- Locks the tail of a toothed belt to the belt's own strand, so that the loop at its end cannot pull out.
- Belt: GT2, 6 mm wide, 2 mm pitch, 0.62 mm band and 0.7 mm teeth. The two strands lie with their teeth in mesh.
- It is threaded on the belt before the loop is laid, then pushed by hand over both strands of the taut belt, from the inner side of a 19 mm plate, and sits in a 9.3 mm hole there. An anchor fills the first 6 mm from the outer side; nothing may stand out of the inner side.
- Belt pull: 10 N all the time, 27 N at stall. The loop shares the pull between its two strands.
- It must come off again when the belt is changed.
- 80 a year, for a small 3D printer used indoors.

Meshed teeth hold by shape as long as they cannot part, so the collar only has to keep the strands together. Two meshed strands are 2 × 0.62 + 0.7 = 1.94 mm thick. The slot is 1.8 mm high, which squeezes them by 0.14 mm, and 6.2 mm wide.

The mouth opens to 3 mm and narrows over 2 mm, so that the collar starts easily over the belt. The remaining 8 mm holds four teeth. The tail carries half of 27 N, about 3.4 N a tooth.

Outside it is 8.9 mm across, to slide into the hole, and 10 mm long. With a 1 mm gap to the anchor it ends 2 mm inside the plate. Fingers cannot grip it there, so it comes off outward: cut the old belt, unscrew the anchor and draw it out, and the loop brings the collar along through the hole.

The belt tries to burst the ring, whose wall is only about 1.2 mm at the slot's corners. It is therefore printed solid and upright in PETG, with each layer a closed ring round the belt.

The model, in CadQuery:

```python
"""Belt collar."""

import cadquery as cq

EDGE = 0.3
THROAT = 3
SPIGOT_D = 8.9
COLLAR_L = 10
COLLAR_SLOT = (6.2, 1.8)

# Once a belt is taut, the collar slides over its tail and keeps the two strands in mesh. The mouth, at z = 0, faces the anchor
w, h = COLLAR_SLOT
slot = (
    cq.Workplane("YZ")
    .polyline([(-h / 2, -COLLAR_L), (h / 2, -COLLAR_L), (h / 2, -2), (THROAT / 2, 0), (-THROAT / 2, 0), (-h / 2, -2)])
    .close()
    .extrude(w / 2, both=True)
)
collar = (
    cq.Workplane("XY")
    .circle(SPIGOT_D / 2)
    .extrude(-COLLAR_L)
    .edges("%CIRCLE")
    .chamfer(EDGE)
    .cut(slot)
)

result = collar
```
